Thrust from a ball nut, up to 2,040 N either way, has to reach a carriage whose flat underside lies 23.5 mm above the screw's axis. Taking x=0 where the nut's flange seats, with the nut's 39 mm body running 37 mm back toward -x, the flange has four screw holes for M5 on a 50 mm circle, 30 degrees above and below the horizontal, and the carriage has M6 clearance holes at x=-41 and -21, 25 mm either side of the axis; the nut must be free to find the screw's line before it is tightened. The piece runs in a tunnel 64 mm wide, over fixed screw heads 24 mm below the axis, and may reach back no further than x=-50. Build rate: 400 a year.

A plain block does this job: 48 mm long, 62 wide and 46.5 high, milled from 6061-T6, with flange face, top and bore cut in one set-up so that they stay square to each other.

The bore is 39.5 mm and leaves 0.25 mm all round the nut. The nut settles on the screw's line first and is then held by its flange alone, so it never bends the screw.

Thrust acts 23.5 mm below the carriage and tips the block with 48 N m. At worst that pulls about 0.8 kN on an M6 screw, which clamps with about 8 kN at 10 N m. Friction under the four carries the thrust itself.

The underside lies 23 mm below the axis, 1 mm above the fixed screw heads. That leaves 3.25 mm of wall under the bore; the sides, which take the threads, have 11 mm.

The part in OpenSCAD (millimetres):

```openscad
// Nut housing. The nut's flange seats on x = 0; the screw's axis lies at y = 0, z = 50.5

$fn = 96;

PITCH = [[3, 0.5], [4, 0.7], [5, 0.8], [6, 1], [8, 1.25]];  // ISO 261 coarse
TAP_DRILL = [[3, 2.5], [4, 3.3], [5, 4.2], [6, 5], [8, 6.8]];
DRILL_POINT = 118;
TAP_RUNOUT = 3;
LEAD_IN = 0.5;  // chamfer at the mouth of a seat
AXIS_Z = 50.5;
NUT_D = 39;
NUT_PCD = 50;
NUT_ANGLE = 30;
NUT_SCREW_AT = [NUT_PCD / 2 * cos(NUT_ANGLE), NUT_PCD / 2 * sin(NUT_ANGLE)];
NUT_FLOAT = 0.25;  // all round its body: the flange is tightened with the carriage at the motor end
TUNNEL_Z = 74;
NUT_HOUSING_L = 48;
NUT_HOUSING_W = 62;
NUT_HOUSING_Z = 27.5;
FLANGE_TAP = 12;
DECK_TAP = 14;
DECK_SCREWS = [for (x = [-41, -21], s = [-1, 1]) [x, s * 25]];  // from the nut's seat
SIDES = [-1, 1];
eps = 0.01;

// A place on the screw's axis: z along the travel, y up.
module on_axis(x) {
    translate([x, 0, AXIS_Z]) rotate([90, 0, 90]) children();
}

// What a drill and tap take out below z = 0: d wide for deep, then the core size for a little more, then the drill's point.
module tapped(d, deep, pitches = TAP_RUNOUT) {
    r = lookup(d, TAP_DRILL) / 2;
    beyond = pitches * lookup(d, PITCH);
    rotate_extrude()
        polygon([
            [0, eps],
            [d / 2, eps],
            [d / 2, -deep],
            [r, -deep],
            [r, -deep - beyond],
            [0, -deep - beyond - r / tan(DRILL_POINT / 2)]
        ]);
}

// The nut's bore, with a lead-in at both mouths.
module nut_bore() {
    r = NUT_D / 2 + NUT_FLOAT;
    rotate_extrude()
        polygon([
            [0, -NUT_HOUSING_L - eps],
            [r + LEAD_IN + eps, -NUT_HOUSING_L - eps],
            [r, -NUT_HOUSING_L + LEAD_IN],
            [r, -LEAD_IN],
            [r + LEAD_IN + eps, eps],
            [0, eps]
        ]);
}

difference() {
    translate([-NUT_HOUSING_L, -NUT_HOUSING_W / 2, NUT_HOUSING_Z])
        cube([NUT_HOUSING_L, NUT_HOUSING_W, TUNNEL_Z - NUT_HOUSING_Z]);
    on_axis(0) {
        nut_bore();
        for (a = SIDES, b = SIDES)
            translate([a * NUT_SCREW_AT[0], b * NUT_SCREW_AT[1], 0])
                tapped(5, FLANGE_TAP);
    }
    for (p = DECK_SCREWS)
        translate([p[0], p[1], TUNNEL_Z])
            tapped(6, DECK_TAP);
}
```
